A robot's forearm tube, 75 mm outside and 71 inside, needs an end piece that couples it to a port and can be undone in the field. From the port's face as datum: a recess 70 mm across and 5.5 deep; in its floor ten M3 screws on a 61 mm circle at 30° steps, none at 0° and 180°, and a 3 mm pin at 180° standing 2.5 mm proud. The screws are already in the port and stay there. Their heads are 6.35 mm across the corners and, with their 6 mm washers, 2.5 high; once tight, the washers bear 3.7 mm out from the face. A thin spanner tightens them from the side to about 3 kN each. A gasket round the recess is squeezed to 0.8 mm, and an M3 screw enters radially at 0°, 3 mm below the face. The tube ends 10 mm out, and has two 3 mm pin holes at 0°, 8 and 15 mm from its end. A stretched rubber band, 5.6 mm wide, closes the spanner's opening. Bending reaches 175 N m; wires pass through the middle. Volume is 3,000 a year.

Since the screws stay in the port, the flange has to go on over their heads. Ten keyholes with 7 mm round ends let them pass, and a 9° twist, 4.8 mm along the circle, brings the 3.4 mm slots under them. A short slot for the pin stops the twist, and the radial screw locks it.

The heads then lie in a groove 3.8 mm wide, which leaves 1.3 mm for screws still a turn or two loose. The groove goes down to a 52 mm neck with a 42 mm bore for the wires. At 175 N m the neck sees 175,000 / 7,930 = 22 MPa.

The hard spot is under the washers: 3 kN on about 13.5 mm² beside the slot is 220 MPa, too near what 6061 stands, so I use 7075-T6. The piece is turned from thick tube, with 73.7 mm seats on both sides of the groove for the rubber band. A 20 mm sleeve, 70.75 across, is bonded and pinned into the tube.

The part in CadQuery (millimetres):

```python
"""Forearm flange."""

from math import cos, radians, sin
import cadquery as cq


def polar(r, angle):
    return r * cos(radians(angle)), r * sin(radians(angle))


EDGE = 0.4
SPIGOT_PLAY = 0.04
RIM_GAP = 0.8
PITCH = {2: 0.4, 3: 0.5, 4: 0.7, 6: 1, 8: 1.25, 10: 1.5}
CLEAR = {2: 2.4, 3: 3.4, 4: 4.5, 6: 6.6, 8: 9, 10: 11}
PORT_ANGLES = (30, 60, 90, 120, 150, 210, 240, 270, 300, 330)
PIN_ANGLE = 180
TWIST = 9
DOWEL = 3
PIN_SLOT = 3
SPIGOT_H = 5.5
SEAM_STEP = 0.7
GREASE_IN = 3
GREASE_THREAD = 5.5


class Module:
    """The sizes of one of the two joint modules."""

    def __init__(self, d, m, flange_t, gap, neck, port_pcd, spigot, keyhole):
        self.d = d
        self.m, self.flange_t, self.gap, self.neck = m, flange_t, gap, neck
        self.port_pcd, self.spigot, self.keyhole = port_pcd, spigot, keyhole
        self.seam_d = d - 1.3


SMALL = Module(
    d=75,
    m=3, flange_t=3.7, gap=2.8, neck=2.5, port_pcd=61, spigot=70, keyhole=7)  # coupling and seam
SLEEVE = 25
FORE_D, FORE_WALL, FORE_GAP, FORE_BAND, FORE_NECK, TUBE_PINS = 75, 2, 3.8, 2.5, 52, (8, 15)
FORE_START = SMALL.flange_t + FORE_GAP + FORE_BAND


def port_screws(j, turn=0):
    return [polar(j.port_pcd / 2, a + turn) for a in PORT_ANGLES]


def half_section(*corners):
    """Sketch to revolve about z, through corners (diameter, z) or (diameter, z, chamfer)."""
    spots, points = [cq.Vector(c[0] / 2, c[1]) for c in corners], []
    for k, (corner, p) in enumerate(zip(corners, spots)):
        beside = (spots[k - 1], spots[(k + 1) % len(spots)])
        points += [p + (q - p).normalized() * corner[2] for q in beside] if len(corner) > 2 else [p]
    return cq.Workplane("XZ").polyline([(p.x, p.y) for p in points]).close()


def drill(body, points, d, top, depth, face="XY"):
    """Holes in the body, from height top over a face down into it."""
    return body.cut(cq.Workplane(face).workplane(offset=top).pushPoints(points).circle(d / 2).extrude(-depth))


def tap(body, points, m, top, depth, face="XY"):
    """Blind threads, with the core hole below them."""
    body = drill(body, points, m, top, depth, face)
    return drill(body, points, m - PITCH[m], top, depth + 1.5 * PITCH[m], face)


def twist_slots(j, z, angles, width):
    r = j.port_pcd / 2
    inner, outer = r - width / 2, r + width / 2
    sketch = cq.Workplane("XY", origin=(0, 0, z))
    for start in angles:
        middle, end = start + TWIST / 2, start + TWIST
        (x0, y0), (dx0, dy0) = polar(r, start), polar(width / 2, start - 90)
        (x1, y1), (dx1, dy1) = polar(r, end), polar(width / 2, end + 90)
        sketch = (
            sketch.moveTo(*polar(inner, start))
            .threePointArc(polar(inner, middle), polar(inner, end))
            .threePointArc((x1 + dx1, y1 + dy1), polar(outer, end))
            .threePointArc(polar(outer, middle), polar(outer, start))
            .threePointArc((x0 + dx0, y0 + dy0), polar(inner, start))
            .close()
        )
    return sketch


def keyholes(body, j, face):
    """The slotted side of a coupling: the heads pass the wide ends, and a twist brings the pin to its stop."""
    end, through = face - SPIGOT_H, SPIGOT_H + j.flange_t
    body = body.cut(twist_slots(j, end, PORT_ANGLES, CLEAR[j.m]).extrude(through))
    body = body.cut(twist_slots(j, end, [PIN_ANGLE], DOWEL + 0.2).extrude(PIN_SLOT))
    return drill(body, port_screws(j, TWIST), j.keyhole, face + j.flange_t, through)


def spigot_thread(body, j, face):
    return tap(body, [(0, face - GREASE_IN)], 3, j.spigot / 2, GREASE_THREAD, "YZ")


def flange_rim(j, face):
    """Corners of a keyhole flange: the spigot, which seats on its end, the bare metal rim, and the step for the rubber band."""
    band, back = face + RIM_GAP, face + j.flange_t
    return ((j.spigot - SPIGOT_PLAY, face - SPIGOT_H, EDGE), (j.spigot - SPIGOT_PLAY, band), (j.d, band, 0.3), (j.d, back - SEAM_STEP),
            (j.seam_d, back - SEAM_STEP), (j.seam_d, back))


j, sleeve, top = SMALL, FORE_D - 2 * FORE_WALL - 0.25, FORE_START + SLEEVE - 5
wall, band = j.flange_t + FORE_GAP, j.flange_t + j.gap + j.neck
flange = half_section(
    (FORE_NECK - 10, -SPIGOT_H, 1), *flange_rim(j, 0), (FORE_NECK, j.flange_t), (FORE_NECK, wall), (j.seam_d, wall),
    (j.seam_d, band), (FORE_D, band), (FORE_D, FORE_START), (sleeve, FORE_START), (sleeve, top, 0.8), (sleeve - 7, top, 0.8),
    (sleeve - 7, FORE_START + 2), (FORE_NECK - 10, FORE_START + 2, 1),
).revolve(360, (0, 0, 0), (0, 1, 0))
flange = keyholes(flange, j, 0)
flange = spigot_thread(flange, j, 0)
flange = drill(flange, [(0, FORE_START + pin) for pin in TUBE_PINS], DOWEL, FORE_D / 2, 8, "YZ")

result = flange
```
